- Gives a six-wheeled sewer crawler its grip in wet pipes of 150 to 300 mm bore, among fats and detergents.
- Datum: outer face of the hub's flange, 42.5 mm from the crawler's middle plane; outward is positive.
- Hub drum: 60 mm diameter, 0 to 12 mm. Flange 67 mm diameter, from 0 to −2.5. Six round flutes, 3 mm radius, centred on the drum's surface at 30° and every 60°.
- A disc of 68 mm diameter closes the drum at 12 mm.
- Wheel diameter 85 mm; axles stand 90 mm apart.
- Up to 30 N of weight and 1.5 N m on one wheel; the crawler steers by skidding.
- Fitters must be able to change it by hand.
- 1,200 a year.

In a 150 mm pipe the wall rises at 41° where the tread ends, so a square-shouldered tyre would ride on its corner. The tread is therefore 8 mm wide, and beyond it the shoulder falls from 85 to 71 mm diameter over 6 mm. That is slightly steeper than the wall, with about 0.8 mm to spare at the outer edge.

NBR stands the fats, and 1,200 a year justify a mould. All faces open along the axle, so there is no undercut.

Twenty cross lugs are 2.5 mm deep with 6.5 mm gaps. At the shoulder the gaps run down to the disc's rim.

The bore is 58.6 mm, stretched by 2.4 % onto the drum. Six moulded ribs sit in the hub's flutes and carry the torque, about 8 N each at 1.5 N m. The stretch lifts them by 0.7 mm, so they reach 2.3 mm into flutes 3 mm deep; over 12 mm of length that is a pressure of only 0.3 MPa. The seat is 12.5 mm wide, so the disc squeezes it by 0.5 mm. No glue is used, and a worn tyre pulls off.

The model, in CadQuery:

```python
"""Tyre. Wider than its seat: the hub disc squeezes it against the hub's flange.

z runs outward along the axle from the crawler's middle plane; the brief's datum, the flange's outer face, lies at z = 42.5.
"""

import cadquery as cq

WHEEL_D = 85
TYRE_IN, TYRE_OUT, TREAD_W, SHOULDER_D = 41, 55, 8, 71
LUGS, LUG_DEEP, LUG_GAP = 20, 2.5, 6.5
DRUM_D = 60
FLANGE_D = 67
FLANGE_T = 2.5
TYRE_STRETCH, RIBS, RIB_D = 1.4, 6, 6  # the tyre is stretched on, and driven by ribs in flutes of the drum
TYRE_BORE, TYRE_RECESS = DRUM_D - TYRE_STRETCH, FLANGE_D - TYRE_STRETCH
HUB_IN = TYRE_IN - 1
DISC_D = 68

crown, seat = TYRE_IN + TREAD_W, HUB_IN + FLANGE_T
tyre = (
    cq.Workplane("XZ")
    .polyline([
        (TYRE_RECESS / 2, TYRE_IN),
        (WHEEL_D / 2, TYRE_IN),
        (WHEEL_D / 2, crown),
        (SHOULDER_D / 2, TYRE_OUT),
        (TYRE_BORE / 2, TYRE_OUT),
        (TYRE_BORE / 2, seat),
        (TYRE_RECESS / 2, seat),
    ])
    .close()
    .revolve(360, (0, 0, 0), (0, 1, 0))
)

ribs = (
    cq.Workplane("XY", origin=(0, 0, seat))
    .polarArray(DRUM_D / 2, 180 / RIBS, 360, RIBS)
    .circle(RIB_D / 2)
    .extrude(TYRE_OUT - seat)
)
tyre = tyre.union(ribs)

root = WHEEL_D / 2 - LUG_DEEP
gap = (
    cq.Workplane("XZ")
    .polyline([
        (root, TYRE_IN),
        (WHEEL_D, TYRE_IN),
        (WHEEL_D, TYRE_OUT),
        (DISC_D / 2, TYRE_OUT),
        (root, crown),
    ])
    .close()
    .extrude(LUG_GAP / 2, both=True)
)
for k in range(LUGS):
    tyre = tyre.cut(gap.rotate((0, 0, 0), (0, 0, 1), 360 / LUGS * (k + 0.5)))

result = tyre
```
